- Inner bearing for the wheel axle of a small toy robot; it also takes the axle's inward thrust.
- Measure from the face of its seat in an ABS frame.
- Seat: 4.5 mm bore, 2.0 mm deep, then a 4.1 mm hole.
- Axle: steel, 2.5 mm, 210 rpm.
- On the axle, a gear hub about 4.5 mm across has its end face 1.0 mm outside the seat's face. It turns with the axle and may press inward.
- Load: 24 N standing still, when someone leans on the robot; far less when driving.
- Greased once for life.
- Needed: 200,000 a year, dropped in by hand before the axle.

ABS is a poor bearing for a steel axle, so a small acetal sleeve goes between them. Its bore is 2.62 mm, a running clearance of 0.12. Of its 2.6 mm length, 2.4 mm lies behind the lead-in and carries the worst load at 24 / (2.5 x 2.4) = 4.0 MPa.

The outside is 4.35 mm in a 4.5 mm seat, so it drops in without a press that would close the bore. It needs no fastening, since the gear's hub keeps it in place. The sleeve goes 1.8 mm deep and does not touch the bottom of the seat, so the flange always seats first.

That flange, 5.8 mm across and 0.8 thick, keeps the turning hub off the ABS and leaves it 0.2 mm of end play. A small lead-in on the flange side guides the axle, and the other end is chamfered for the seat. The piece is injection moulded, parted on the back of the flange.

The part in CadQuery (millimetres):

```python
"""Axle bush."""

import cadquery as cq

PLAY = 0.15  # between bush and seat, on the diameter
RUNNING_FIT = 0.12
AXLE_D = 2.5
BUSH_D = 4.5
BUSH_L = 1.8
BUSH_FLANGE_D = 5.8
BUSH_FLANGE_T = 0.8

bore, seat = (AXLE_D + RUNNING_FIT) / 2, (BUSH_D - PLAY) / 2
bush = (
    cq.Workplane("XZ")
    .polyline([
        (bore, BUSH_L),
        (bore, 0.2 - BUSH_FLANGE_T),
        (bore + 0.2, -BUSH_FLANGE_T),
        (BUSH_FLANGE_D / 2, -BUSH_FLANGE_T),
        (BUSH_FLANGE_D / 2, 0),
        (seat, 0),
        (seat, BUSH_L - 0.3),
        (seat - 0.15, BUSH_L),
    ])
    .close()
    .revolve(360, (0, 0, 0), (0, 1, 0))
)

result = bush
```
